- Hinge barrel for the small padlocked cover over a cabinet door's latch. It is fixed to the outside of the door, upright, and the cover swings 90° about it.
- Datum: the hinge axis, 6.35 mm in front of the door's face at the lower end and 7.0 mm at the upper, and the cover's mid-height.
- Cover: two level flanges, 1.9 mm thick, with inner faces 90.2 mm apart and 4.3 mm holes on the axis. Its front sheet passes 7.1 mm in front of the axis.
- The cover turns on a 4 × 16 mm dowel at each end. The dowels' outer ends are flush with the outsides of the flanges, where anyone can get at them with a punch.
- Load: the cover's weight, and attempts to pry or knock it off (IEEE C57.12.28).
- Outdoors beside a road, −40 to +40 °C, for the life of the cabinet.
- 3,000 a year.

Someone with a hammer and punch is the case to design for. A bore right through the barrel would let both dowels be driven inward until the cover came free. So each end has its own blind hole, reamed 14 mm deep to a flat floor. The dowel sits 13.5 mm in, and solid steel stops it after another 0.5 mm. It then still reaches 1.4 mm into the cover's flange, or 0.8 mm where the cover's end play is against it.

The floor has to be flat, because a ledge does not stop a hammer. Where a reamed hole narrows to a 3.8 mm drilled one, the ledge is 0.09 mm wide, 1.1 mm² in all, and at 210 MPa yields at about 230 N, which a blow on a punch far exceeds. With the drill run 1.5 mm past the ledge, the dowel could be driven 2 mm inward, where it stands only 0.5 mm out of the barrel; the flange is 0.6 mm away, and the cover comes free. So the drill's point is kept within the 14 mm, and an end-cutting reamer finishes the hole flat at its full 3.98 mm.

The reamed size is 3.98 mm, a press fit of 0.02 mm on the 4 mm dowel. The dowel stays still in the barrel, and the cover turns on it in its looser holes.

The barrel is 12.7 mm round, so it touches the door at its lower end, leaves at most 0.6 mm for the weld to fill above, and clears the cover's front sheet by 0.75 mm. At 89 mm long it leaves 0.6 mm at each flange.

It is cut from stainless bar and turned, because the bores stay uncoated and would rust in mild steel.

CAD program (CadQuery, mm):

```python
"""Cover barrel. A dowel in each end carries the cover.

The hinge axis is the z axis; z = 0 is the barrel's lower end, 44.5 mm below the cover's mid-height.
"""

import cadquery as cq

T14 = 1.9
COVER_TALL = 94
COVER_PIN = 4
COVER_PIN_L = 16
BARREL_D = 12.7
BARREL_L = COVER_TALL - 2 * T14 - 1.2

# Blind hole for the dowel; its flat floor stops a dowel that is driven inward
pin_r = (COVER_PIN - 0.02) / 2
depth = COVER_PIN_L - 2

bore = (
    cq.Workplane("XZ")
    .polyline([
        (0, 0),
        (pin_r, 0),
        (pin_r, depth),
        (0, depth),
    ])
    .close()
    .revolve(360, (0, 0, 0), (0, 1, 0))
)

barrel = (
    cq.Workplane("XY")
    .circle(BARREL_D / 2)
    .extrude(BARREL_L)
    .faces("<Z or >Z")
    .edges()
    .chamfer(0.5)
    .cut(bore)
    .cut(bore.mirror("XY").translate((0, 0, BARREL_L)))
)

result = barrel
```
